A bridge behind a swing arm carries the arm's end stops. A heavy column holds its left end; this post holds the right one.

Set the datum at the middle of the post's rear edge on the base plate, x right, y rearward, z up. The bridge lies against the rear face, centred at z = 97 and 26 mm high. Its two M4 screws, at x = ±6, reach 6 mm into the post. The base offers an M4 screw from below at (0, -6) and an M4 thread at (6, -18). Nothing may stand behind y = 0.

When someone leans on the arm, the bridge pushes the post forward or back with up to 30 N. The raised arm's handle passes in front: between z = 115 and 145 keep behind y = -13. Its knob, 25 mm thick, stops centred at y = -26, z = 130; leave room for the fingers round it. One per machine, 20 a year.

The bridge lies behind and the handle stops in front, so I keep the post to 12 mm of depth, and use 26 mm of width for stiffness. At 30 N and 97 mm the bending stress is 2,910 / 624 = 4.7 MPa, and the post gives 30 x 97³ / (3 x 69,000 x 3,744) = 0.035 mm. Only a leaning hand causes that.

The foot is the weaker point, since a 12 mm deep post on one screw would rock and could turn. A toe, 4 mm thick and 20 mm wide, reaches 12 mm further forward and takes the second screw. That doubles the footing to 24 mm, and two screws out of line stop any turning.

It is milled from 6061 aluminium in one piece with the toe. The front edges have 3 mm radii. The bridge's threads are 7.5 mm deep and do not break through the front. The post ends at 102 mm, for nothing is fastened to it higher up. The raised handle's knob stops with its back at y = -13.5: a post that ran on behind it would be only 1.5 mm away, and would pinch the fingers that hold it. Level with the bridge's top, at 110 mm, its front edge would still be only 12 mm from the knob. At 102 mm it is 19 mm away, which lets a finger pass, and 3 mm of metal stays above the bridge's threads. It is painted.

The model, in build123d:

```python
"""Upright."""

from build123d import *

DOWN = Rot(180, 0, 0)
BACK = Rot(-90, 0, 0)
PITCH = {2: 0.4, 2.5: 0.45, 3: 0.5, 4: 0.7, 5: 0.8, 6: 1}  # ISO 261
CLEARANCE = {2: 2.4, 2.5: 2.9, 3: 3.4, 4: 4.5, 5: 5.5, 6: 6.6}  # ISO 273
BENCH = 197  # the top of the user's bench; it cancels out in this part
BASE_TOP = BENCH + 18
COLUMN_X = -116
BRIDGE_Z = BENCH + 115
UPRIGHT_X, UPRIGHT_W, UPRIGHT_T, UPRIGHT_H, UPRIGHT_R, TOE = 75, 26, 12, 102, 3, (12, 4)  # its top leaves room for the fingers round the raised handle's knob
BRIDGE_SCREWS = [(COLUMN_X - 12, 0), (COLUMN_X + 12, 0), (UPRIGHT_X - 6, 0), (UPRIGHT_X + 6, 0)]


def on(way, points):
    """Places on a face that looks that way."""
    return [Pos(*p) * way for p in points]


def outline(*corners, mode=Mode.ADD):
    """A polygon; a corner's third number is its radius, or its chamfer if negative."""
    with BuildSketch(mode=Mode.PRIVATE) as s:
        Polygon(*[c[:2] for c in corners], align=None)
        for x, y, size in (c for c in corners if len(c) == 3):
            corner = s.vertices().sort_by_distance((x, y))[0]
            fillet(corner, size) if size > 0 else chamfer(corner, -size)
    add(s.sketch, mode=mode)


def about(width):
    return (-width / 2, width / 2)


def block(x, y, z, mode=Mode.ADD):
    with Locations((sum(x) / 2, sum(y) / 2, sum(z) / 2)):
        Box(abs(x[1] - x[0]), abs(y[1] - y[0]), abs(z[1] - z[0]), mode=mode)


def drill(places, d, depth, lead=0):
    """Holes under the places, with a 90 degree lead-in."""
    with Locations(*places):
        Cylinder(d / 2, depth, align=(Align.CENTER, Align.CENTER, Align.MAX), mode=Mode.SUBTRACT)
        if lead:
            Cone(d / 2, d / 2 + lead, lead, align=(Align.CENTER, Align.CENTER, Align.MAX), mode=Mode.SUBTRACT)


def tap(places, m, depth, through=False, pitch=None):
    """Metric threads; a blind one is drilled three pitches deeper."""
    drill(places, m, depth)
    if not through:
        pitch = pitch or PITCH[m]
        drill(places, m - pitch, depth + 3 * pitch)


half = UPRIGHT_W / 2
with BuildPart() as p:
    block(about(UPRIGHT_W - 2 * UPRIGHT_R), (-UPRIGHT_T - TOE[0], 0), (0, TOE[1]))
    with BuildSketch():
        outline((-half, 0), (-half, -UPRIGHT_T, UPRIGHT_R), (half, -UPRIGHT_T, UPRIGHT_R), (half, 0))
    extrude(amount=UPRIGHT_H)
    tap(on(DOWN, [(0, -UPRIGHT_T / 2)]), 4, 10)
    drill(on(DOWN, [(6, -UPRIGHT_T - TOE[0] / 2)]), CLEARANCE[4], TOE[1])
    tap(on(BACK, [(x - UPRIGHT_X, 0, BRIDGE_Z - BASE_TOP) for x, _ in BRIDGE_SCREWS[2:]]), 4, 7.5)

result = p.part
```
